The motor of a wafer spin dryer needs a ring under its rear plate. It carries the PVC covers and keeps them off the warm bearing bell. Depths run down from the plate's underside.

- Plate: 156 mm across, with 4.5 mm holes for M4 at 68 mm radius, at 0, 135 and 225 degrees.
- Bell: 114 mm across, 17 mm deep.
- Collar: bore 156.6 mm, rear face at 8 mm, seat at 17 mm. It slides off rearward over the plate. Below the seat, a shroud of 159 mm bore surrounds the ring.
- Cover: 159 mm bore, standing on the collar. A 150 x 5 mm silicone O-ring grips it at 10% squeeze and holds the collar down. Pushing it on takes about 120 N.
- Four bowl screws at 62.5 mm radius, at 60, 120, 240 and 300 degrees, need a 13 mm way for their key.

Depth available is 25 mm. We make 300 a year.

The ring touches PVC outside and sits round a warm bell, so I turn it from acetal hollow bar, which stays stiff where PVC softens. Its 114.6 mm bore leaves 0.3 mm round the bell.

Above the collar's seat it is 156 mm across, so the collar slides off. Below, a 158.4 mm ledge, 3 mm high, catches 0.9 mm of the collar all round and still enters the shroud.

The O-ring groove has a 150 mm root. That leaves (159 - 150) / 2 = 4.5 mm for the 5 mm cord, the 10% asked. The groove starts 0.8 mm below the collar's rear face, so the cord overlaps the collar's edge and presses it down.

Round holes for the key would break through the bore by 1.3 mm. I cut 13 mm notches, open inward, which leave 6 mm of wall behind the groove.

Pushing the cover on pulls at the three M4 brass inserts. The lone one at 0 degrees takes most, 120 × 48 / (48 + 68) = 50 N.

CAD program (OpenSCAD, mm):

```openscad
// Carrier. The dark ring under the plate; it keeps the PVC of collar, shroud and cover off the warm metal.
// z runs up from the ring's lower face; the plate's underside, where the brief's depths start, is at z = 20.

$fn = 96;
eps = 0.01;

GASKET_T = 3;
SEAT_DEPTH = 2.4;
FLANGE_H = 26;
BOLT_R = 62.5;
BOLT_ANGLES = [60, 120, 240, 300];
ACCESS_D = 13;  // these screws and their key pass through plate and carrier
BELL_D = 114;
BELL_T = 10;
REAR_T = 17;
SHELL_L = 134.5;
PLATE_D = 156;
COLLAR_RECESS = 6.5;
LEDGE_D = 158.4;
LEDGE_H = 3;
CARRIER_SCREW_R = 68;
CARRIER_ANGLES = [0, 135, 225];
INSERT_D = 5;
INSERT_L = 8;
COLLAR_H = 15.5;
FACE_Z = GASKET_T - SEAT_DEPTH;
BELL_Z = FACE_Z + FLANGE_H;
SHELL_Z = BELL_Z + BELL_T;
REAR_Z = SHELL_Z + SHELL_L;
PLATE_Z = REAR_Z + REAR_T;
COLLAR_Z = REAR_Z - COLLAR_RECESS;
CARRIER_Z = REAR_Z - LEDGE_H;
COVER_Z = COLLAR_Z + COLLAR_H;

// its ring presses the collar down, and grips the cover lightly enough for a hand
GROOVE_ROOT = 150;
GROOVE_LOW = COVER_Z - CARRIER_Z - 0.8;
GROOVE_W = 5.5;

top = PLATE_Z - CARRIER_Z;

module ring() {
    bore_r = BELL_D / 2 + 0.3;
    rotate_extrude($fn = 360)
        polygon([
            [bore_r, 0],
            [LEDGE_D / 2, 0],
            [LEDGE_D / 2, LEDGE_H],
            [PLATE_D / 2, LEDGE_H],
            [PLATE_D / 2, GROOVE_LOW],
            [GROOVE_ROOT / 2, GROOVE_LOW],
            [GROOVE_ROOT / 2, GROOVE_LOW + GROOVE_W],
            [PLATE_D / 2, GROOVE_LOW + GROOVE_W],
            [PLATE_D / 2, top],
            [bore_r, top]
        ]);
}

// slot centred on the bell's edge, with its outer end around the bolt
module access_face(angle, wide = ACCESS_D) {
    rotate(angle)
        hull()
            for (r = [BELL_D - BOLT_R, BOLT_R])
                translate([r, 0])
                    circle(d = wide);
}

module carrier() {
    difference() {
        ring();

        for (a = CARRIER_ANGLES)
            rotate(a)
                translate([CARRIER_SCREW_R, 0, top - INSERT_L - 1.5])
                    cylinder(d = INSERT_D, h = INSERT_L + 1.5 + eps);

        translate([0, 0, -eps])
            linear_extrude(top + 2 * eps)
                for (a = BOLT_ANGLES)
                    access_face(a);
    }
}

carrier();
```
